Needed 400 times a year, this case surrounds a 55 mm jaw coupling and carries a servo motor behind an 18.5 kN actuator, so it takes the motor's 20 N m and its overhanging weight but none of the thrust. Datum is the rear face of an 82 mm square flange, from which four M6 screws on a 69 mm square reach 20 mm in; the motor's plate seats 70 mm behind, with four M5 screws at 30°, 150°, 210° and 330° on a 69 mm circle reaching 11 mm in. At both faces two 4 mm dowels, at 0° and 180° on the same circle, stand 6 mm in and must stay in this piece when the joint is opened, so that the shafts come back into line.

Stiffness and true ends matter more here than strength, and aluminium 6061 milled from bar gives both without tooling.

The case is 82 mm square and 70 mm long. A square suits the front screws, which lie in its corners, 49 mm from the axis; a round case would have to be larger.

The 58 mm bore runs right through, so it can be cut in one pass. It leaves 1.5 mm round the coupling, 12 mm of wall at the sides and 3 mm between the bore and the M5 threads.

Those threads are 13 mm deep and the M6 ones 22 mm, about 2 mm beyond the screws' ends. The dowel holes are reamed to 3.98 mm, which grips the pins. With two pins 69 mm apart, 20 N m is only 290 N on each, even with no help from friction.

The model, in FreeCAD:

```python
"""Coupling housing B."""

import math

import FreeCAD as App
import Part
from FreeCAD import Vector

EDGE = 0.5  # broken edges and lead-ins
REAM_STOCK, REAM_RUN_OUT = 0.2, 0.5  # the drill before a reamer: under its size, and past its depth
DOWEL_TIGHT = -0.02
BODY_PLATE_T = 13  # joins the body to its wider bearing housing
CAP = {5: (0.8, 4.2), 6: (1, 5)}  # pitch, tap drill

# bearing housing and adapter flange
housing_l = 77
adapter_t = 10
flange_pitch = 69  # square
flange_screw = 6
flange_screw_l = 120
# coupling housing and motor plate
case_w = 82
case_r = 5
case_l = 70
case_bore = 58
dowel = (4, 12)
plate_circle = 69  # dowels, and the motor plate's screws
plate_screw = 5
plate_screw_l = 30
plate_t = 28
motor_pilot_depth = 3.5


def corners(across):
    return [Vector(x * across / 2, y * across / 2, 0) for x, y in ((1, 1), (-1, 1), (-1, -1), (1, -1))]


def on_circle(d, angles):
    return [Vector(d / 2 * math.cos(math.radians(a)), d / 2 * math.sin(math.radians(a)), 0) for a in angles]


def sink(screw):
    """Depth of the counterbore for a cap screw."""
    return screw + 0.5


def tap_depth(screw, engaged):
    return math.ceil(engaged + 2 * CAP[screw][0])


def drill_depth(pitch, thread):
    return thread + 3 * pitch


# hole patterns
flange_holes = corners(flange_pitch)
plate_holes = on_circle(plate_circle, (30, 150, 210, 330))
dowel_holes = on_circle(plate_circle, (0, 180))
# how far the screws' heads lie in, and the depths of their threads
plate_sink = motor_pilot_depth + sink(plate_screw)
flange_thread = tap_depth(flange_screw, flange_screw_l - BODY_PLATE_T - housing_l - adapter_t)
plate_thread = tap_depth(plate_screw, plate_screw_l + plate_sink - plate_t)
dowel_depth = dowel[1] / 2 + 0.5


def rear(length):
    return App.Placement(Vector(0, 0, -length), App.Rotation(Vector(1, 0, 0), 180))


def block(width, radius, length):
    """A square block with both end edges broken."""
    blank = Part.makeBox(width, width, length, Vector(-width / 2, -width / 2, -length))
    upright = [e for e in blank.Edges if abs(e.CenterOfMass.z + length / 2) < length / 4]
    blank = blank.makeFillet(radius, upright)
    ends = [e for e in blank.Edges if abs(e.CenterOfMass.z + length / 2) > length / 4]
    return blank.makeChamfer(EDGE, ends)


def bore(d, depth):
    return Part.makeCylinder(d / 2, depth, Vector(0, 0, -depth))


def lead_in(d):
    return Part.makeCone(d / 2, d / 2 + EDGE, EDGE, Vector(0, 0, -EDGE))


def tapped(screw, thread):
    pitch, drill = CAP[screw]
    return bore(screw, thread).fuse(bore(drill, drill_depth(pitch, thread)))


def reamed(d, depth, fit=0):
    return bore(d + fit, depth).fuse(bore(d - REAM_STOCK, depth + REAM_RUN_OUT))


front_tools = [lead_in(case_bore)]
front_tools += [reamed(dowel[0], dowel_depth, DOWEL_TIGHT).translated(p) for p in dowel_holes]
front_tools += [tapped(flange_screw, flange_thread).translated(p) for p in flange_holes]

rear_tools = [lead_in(case_bore)]
rear_tools += [reamed(dowel[0], dowel_depth, DOWEL_TIGHT).translated(p) for p in dowel_holes]
rear_tools += [tapped(plate_screw, plate_thread).translated(p) for p in plate_holes]
rear_tools = [tool.transformed(rear(case_l).toMatrix()) for tool in rear_tools]

case = block(case_w, case_r, case_l)
case = case.cut(bore(case_bore, case_l))
case = case.cut(front_tools + rear_tools)

result = case
Part.show(result)
```
